The last 20 mm of a power strip's face has no socket, only an earth stud and the loop of an insulated live lead deep inside. Close it so that nobody can reach in.

Datum: the centre of this place, on the face. The housing's mouth is 37 mm wide, with a groove 41 mm wide from 1.2 to 4 mm deep, open at the housing's end for sliding parts in. Below the groove the mouth is 37 mm wide down to 5.5 mm, then 40 mm. The stud and its lead stay more than 30 mm deep. The live lead loops 6 mm in from the inlet's side, and its top is 29 mm deep.

The pieces on both sides have tongues 36 mm wide, 1.2 mm thick and 1.5 mm long, lying 2.8 to 4 mm deep, that must lap the joints. A thumb may press the middle with 100 N. Flame class V0. Quantity: 20,000 a year.

The thumb's push across a 37 mm span sets the shape. A flat PC plate 20 mm long and 2 mm thick would see 100 x 37 / 4 / (20 x 2² / 6) = 69 MPa, about the yield of PC. A thick slab would resist it but would sink and cool slowly in the mould.

So the plate stays at 2 mm and gets a skirt, 1.5 mm thick, that reaches 8.5 mm below the face. The stress falls to about 18 MPa.

It is moulded in PC V0. Flanges 40.2 mm wide and 2.5 mm thick slide in the groove, and the front is 36.2 mm wide, with 0.4 mm to each lip. Both ends have a rebate, 1.5 mm long and 1.3 mm high, for the neighbours' tongues, so neither joint is open to the inside.

The model, in FreeCAD:

```python
"""Blank."""

import math

import FreeCAD as App
import Part
from FreeCAD import Vector

MOUTH = 37
BLANK_L = 20
FACE_STEP = 1.5
PLAY, SIDE_PLAY, DRAFT = 0.25, 0.4, 0.5
FLANGE_W, DECK, SKIRT, PLATE, SKIN, RIB = 40.2, 4, 4.5, 2, 1.5, 1
LAP, LAP_W, LAP_T, LAP_PLAY = 1.5, 36, 1.2, 0.1


def block(width, length, height, y, z):
    """A box centred on x = 0 and on y, standing on z."""
    return Part.makeBox(width, length, height, Vector(-width / 2, y - length / 2, z))


def rounded(width, length, radius, z):
    """The outline of a centred rectangle with round corners."""
    x, y = width / 2, length / 2
    a, b = x - radius, y - radius
    up = Vector(0, 0, 1)
    return Part.Wire(
        [
            Part.makeLine(Vector(x, -b, z), Vector(x, b, z)),
            Part.makeCircle(radius, Vector(a, b, z), up, 0, 90),
            Part.makeLine(Vector(a, y, z), Vector(-a, y, z)),
            Part.makeCircle(radius, Vector(-a, b, z), up, 90, 180),
            Part.makeLine(Vector(-x, b, z), Vector(-x, -b, z)),
            Part.makeCircle(radius, Vector(-a, -b, z), up, 180, 270),
            Part.makeLine(Vector(-a, -y, z), Vector(a, -y, z)),
            Part.makeCircle(radius, Vector(a, -b, z), up, 270, 360),
        ]
    )


def drafted(width, length, radius, z, height):
    """A rounded block that narrows by the draft from z to z + height."""
    inset = abs(height) * math.tan(math.radians(DRAFT))
    return Part.makeLoft(
        [
            rounded(width, length, radius, z),
            rounded(width - 2 * inset, length - 2 * inset, radius - inset, z + height),
        ],
        True,
        True,
    )


def rebates(length, last=False):
    """Under a module's near end, for its neighbour's tongue; the last module has one at each end."""
    near = block(LAP_W + 2 * PLAY, LAP, LAP_T + LAP_PLAY, -(length - LAP) / 2, -DECK)
    if not last:
        return near
    return near.fuse(near.mirror(Vector(0, 0, 0), Vector(0, 1, 0)))


def deck(length, face, last=False):
    """The top of a module: a face between the lips, on flanges that run in the grooves. Modules butt, and every seam is lapped."""
    room = rebates(length, last)
    top = block(FLANGE_W, length, DECK - FACE_STEP, 0, -DECK)
    if not last:
        top = top.fuse(block(LAP_W, LAP, LAP_T, (length + LAP) / 2, -DECK))
    top = top.fuse(face.extrude(Vector(0, 0, -FACE_STEP))).removeSplitter()
    rim = [e for e in top.Edges if all(abs(v.Z) < 1e-6 for v in e.Vertexes)]
    return top.makeChamfer(0.2, rim).cut(room)


length = BLANK_L
last = True

width = MOUTH - 2 * SIDE_PLAY
top = deck(length, Part.makePlane(width, length, Vector(-width / 2, -length / 2, 0)), last)

# a skirt carries a thumb's push across the channel
skirt = drafted(width, length - 2 * LAP, RIB + SKIN, -DECK, -SKIRT)
hollow = drafted(
    width - 2 * SKIN,
    length - 2 * (LAP + SKIN),
    RIB,
    -DECK - SKIRT,
    DECK + SKIRT - PLATE,
)
module = top.fuse(skirt).cut(hollow).removeSplitter()

result = module
Part.show(result)
```
